Each shoulder drive of a robot arm has a reducer on one side of a 24 mm cheek and a motor on the other. This part joins the motor to them. Sizes are from the cheek's outer face, on the drive's axis.

- The reducer's body, 72 mm in diameter, stands out 3.9 mm. Its end face has a groove for a 63 × 1.5 O-ring.
- A 26 mm coupling hub turns out to 9 mm.
- The motor's face lies at 21 mm. The motor is 60 mm square, with a 36 mm pilot 1.5 mm high, M4 screws on a 50 mm square and a 10 mm shaft.
- The cheek has eight M4 threads, in pairs 9 mm apart, 41 mm out on four sides. Eight through holes on an 82 mm circle, at 30° and 60° in each quarter, lead to M4 threads in the reducer.
- The motor weighs 1.33 kg and gives 1.2 N m.
- Grease must not reach motor or brake.
- 600 a year.

Concentricity and sealing matter more here than strength, so this is a turned disc of 6061-T6, 95 mm across and 21 mm thick, with its screw seats milled afterwards.

One side has a 72 mm recess, 4 mm deep, that centres on the reducer. The other has a 36 mm seat for the motor. A 56 mm room, 10 mm deep, leaves 1 mm over the turning hub.

Grease has three ways out. The recess floor closes the reducer's O-ring. A 22 mm bore in the web takes a standard 10 × 22 × 7 shaft seal. A groove in the face toward the motor, 1.15 mm deep, squeezes a 1.5 mm cord by 23%.

All sixteen M4 heads sit 4.5 mm deep and outside the motor's 60 mm square, so they can be driven with the motor already in place. The motor's own screws go into threads on the 50 mm square.

The model, in build123d:

```python
"""Motor adapter."""

import math
from build123d import *

EDGE = 1  # chamfer on outer edges
LEAD = 0.5  # lead-in on seats and pilots
BREAK, SMALL_HOLE = 0.3, 6.1  # chamfer on the mouths of pockets, and of holes over this size
PITCH = {2.5: 0.45, 3: 0.5, 4: 0.7, 5: 0.8, 6: 1}
CORE = {2.5: 2.05, 3: 2.5, 4: 3.3, 5: 4.2, 6: 5}
CLEAR = {2.5: 2.9, 3: 3.4, 4: 4.5, 5: 5.5, 6: 6.6}
SINK = {2.5: 5, 3: 6.2, 4: 7.5, 5: 9.5, 6: 11}
GEAR_BODY = 72
GEAR_CIRCLE = 82
MOTOR_RING_BORE = 42
O_RING_CORD = 1.5
GROOVE_WIDTH, GROOVE_DEPTH = 2, 1.15  # squeezes the cord by 23%
ADAPTER_D, ADAPTER_T, ADAPTER_RECESS = 95, 21, 4
ADAPTER_ROOM, ADAPTER_ROOM_H, ADAPTER_PILOT_H, ADAPTER_HOLE = 56, 10, 2, 18
SEAL_D = 22
SEAL_SEAT = 7.3
ADAPTER_SINK, SLOT_SPREAD, SLOT_WIDTH = 4.5, 9, 8
MOTOR_HOLES = 50
MOTOR_PILOT = 36
UP = (Align.CENTER, Align.CENTER, Align.MIN)
DOWN = (Align.CENTER, Align.CENTER, Align.MAX)


def polar(radius, angle):
    return radius * math.cos(math.radians(angle)), radius * math.sin(math.radians(angle))


def ring(diameter, count, start=0):
    return [polar(diameter / 2, start + 360 * k / count) for k in range(count)]


def square(pitch):
    return [(x * pitch / 2, y * pitch / 2) for x, y in ((1, 1), (-1, 1), (-1, -1), (1, -1))]


GEAR_SCREWS = ring(GEAR_CIRCLE, 4, 30) + ring(GEAR_CIRCLE, 4, 60)
SLOT_ANGLE = math.degrees(math.atan(SLOT_SPREAD / GEAR_CIRCLE))
ADAPTER_SCREWS = ring(math.hypot(GEAR_CIRCLE, SLOT_SPREAD), 4, SLOT_ANGLE) + ring(math.hypot(GEAR_CIRCLE, SLOT_SPREAD), 4, -SLOT_ANGLE)
ADAPTER_HOLES = ring(GEAR_CIRCLE, 4, 18) + ring(GEAR_CIRCLE, 4, -18)


def top(points, z):
    return [Pos(x, y, z) for x, y in points]


def under(points, z):
    return [Pos(x, y, z) * Rot(180, 0, 0) for x, y in points]


def drilled(d, depth):
    Cylinder(d / 2, depth, align=DOWN, mode=Mode.SUBTRACT)


def tapped(m, depth):
    drilled(m, depth)
    drilled(CORE[m], depth + 2 * PITCH[m])


def counterbored(m, sink, depth):
    drilled(SINK[m], sink)
    drilled(CLEAR[m], depth)


def seat(d, depth):
    """A bore with its lead-in."""
    drilled(d, depth)
    Cone(d / 2, d / 2 + LEAD, LEAD, align=DOWN, mode=Mode.SUBTRACT)


def mouths(builder, *heights):
    """The edges that are still square round the faces at each height, and round their pockets and large holes."""
    walls = {edge: face.bounding_box() for face in builder.faces() if abs(face.normal_at().Z) < 1e-6 for edge in face.edges()}
    level = [(face, z) for face in builder.faces().filter_by(Plane.XY) for z in heights if abs(face.center().Z - z) < 1e-6]
    return [edge for face, z in level for loop in face.wires() if loop.length > math.pi * SMALL_HOLE for edge in loop.edges()
            if edge in walls and abs((walls[edge].max if face.normal_at().Z > 0 else walls[edge].min).Z - z) < 0.01]


with BuildPart() as adapter:
    Cylinder(ADAPTER_D / 2, ADAPTER_T, align=UP)
    chamfer(adapter.edges().filter_by(GeomType.CIRCLE), EDGE)
    with Locations(*under([(0, 0)], 0)):
        seat(GEAR_BODY, ADAPTER_RECESS)
        drilled(ADAPTER_ROOM, ADAPTER_ROOM_H)
    with Locations((0, 0, ADAPTER_T)):
        seat(MOTOR_PILOT, ADAPTER_PILOT_H)
    with Locations((0, 0, ADAPTER_T - ADAPTER_PILOT_H)):
        seat(SEAL_D, SEAL_SEAT)
    Hole(ADAPTER_HOLE / 2)
    with Locations(*top(GEAR_SCREWS, ADAPTER_T)):
        counterbored(4, ADAPTER_SINK, ADAPTER_T)
    with BuildSketch(Plane.XY.offset(ADAPTER_T)):
        with PolarLocations(GEAR_CIRCLE / 2, 4):
            SlotCenterToCenter(SLOT_SPREAD, SLOT_WIDTH, rotation=90)
    extrude(amount=-ADAPTER_SINK, mode=Mode.SUBTRACT)
    chamfer(mouths(adapter, ADAPTER_T), BREAK)
    with BuildSketch(Plane.XY.offset(ADAPTER_T)):
        Circle((MOTOR_RING_BORE + O_RING_CORD + GROOVE_WIDTH) / 2)
        Circle((MOTOR_RING_BORE + O_RING_CORD - GROOVE_WIDTH) / 2, mode=Mode.SUBTRACT)
    extrude(amount=-GROOVE_DEPTH, mode=Mode.SUBTRACT)
    with Locations(*ADAPTER_SCREWS):
        Hole(CLEAR[4] / 2)
    with Locations(*top(ADAPTER_HOLES, ADAPTER_T)):
        tapped(3, 4)
    with Locations(*top(square(MOTOR_HOLES), ADAPTER_T)):
        tapped(4, 11)

result = adapter.part
```
